Two wheels stand side by side under the steering post of a pushed machine, and this axle carries them. From the post's centre, the post is solid to 27.5 mm each side with a reamed 25 mm cross hole, and a set screw can bear on the axle from below. Each wheel has its own ball bearings, a 25 mm bore and a hub from 65 to 125 mm, with a spacer fixed to the post on its inner side, and needs 0.5 mm of end play. On a bump one wheel may take the whole rear load of about 2 kN at 95 mm from the centre. Users must be able to change a wheel on site with a hand key. We build 40 machines a year, for wet and dusty floors.

The wheels turn on their own bearings, so the axle can stand still and be plain bar. Bending is worst at the post's face: 2 kN x 67.5 mm = 135 N m, which gives 88 MPa in a 25 mm section. S355 is enough without hardening.

The bar is ground to 24.96 mm to slide through the post and both hubs, sawn to 251 mm and zinc plated. That length stands 0.5 mm proud of each hub, so a washer screwed hard against the end leaves the wheel its play. Both ends are tapped M10, 25 mm deep, and one screw frees a wheel. There are no shoulders or grooves: the set screw holds the axle in the post. The ends need only a 0.4 mm lead-in.

The part in build123d (millimetres):

```python
"""Rear axle, drawn upright: z runs along it from the post's centre; in the machine it lies level."""

import math
from build123d import *

WHEEL_HUB = 60
AXLE_D = 25
REAR_WHEEL_X = 95
END_PLAY = 0.5
END_TAP, END_TAP_DEPTH = 10, 25  # the thread in both ends
PITCH = {4: 0.7, 5: 0.8, 6: 1, 8: 1.25, 10: 1.5, 12: 1.75, 16: 2}
FIT = 0.04
GROUND_EDGE = 0.4  # the lead-in of bars that are only sawn and ground
X, Y, Z = (1, 0, 0), (0, 1, 0), (0, 0, 1)
DOWN = (0, 0, -1)
HANG = (Align.CENTER, Align.CENTER, Align.MAX)


def half_section(corners):
    """What is revolved about z: corners (r, z) or (r, z, chamfer)."""
    with BuildSketch(Plane.XZ) as sketch:
        Polygon(*[c[:2] for c in corners], align=None)
        for r, z, length in (c for c in corners if len(c) > 2):
            chamfer(sketch.vertices().sort_by_distance((r, z, 0))[0], length)
    return sketch.sketch


def aim(point, way):
    """A place at point whose z points along way."""
    return Location(Plane(origin=point, z_dir=way, x_dir=Y if abs(way[0]) > 0.9 else X))


def bores(diameter, depth, *spots, way=Z):
    """Flat-bottomed holes from a face that looks along way."""
    with Locations(*[aim(spot, way) for spot in spots]):
        Cylinder(diameter / 2, depth, align=HANG, mode=Mode.SUBTRACT)


def tapped(size, depth, *spots, way=Z):
    """Blind threads from a face that looks along way; the core hole runs on for three pitches and ends in the drill's point."""
    core, deep = (size - PITCH[size]) / 2, depth + 3 * PITCH[size]
    bores(size, depth, *spots, way=way)
    bores(2 * core, deep, *spots, way=way)
    with Locations(*[aim(spot, way) * Pos(0, 0, -deep) for spot in spots]):
        Cone(0, core, core / math.tan(math.radians(59)), align=HANG, mode=Mode.SUBTRACT)


REAR_AXLE_L = 2 * (REAR_WHEEL_X + END_PLAY) + WHEEL_HUB
diameter = AXLE_D
length = REAR_AXLE_L
edge = GROUND_EDGE

with BuildPart() as bar:
    revolve(half_section([(0, -length / 2), ((diameter - FIT) / 2, -length / 2, edge), ((diameter - FIT) / 2, length / 2, edge), (0, length / 2)]), Axis.Z)
    tapped(END_TAP, END_TAP_DEPTH, (0, 0, length / 2))
    tapped(END_TAP, END_TAP_DEPTH, (0, 0, -length / 2), way=DOWN)

result = bar.part
```
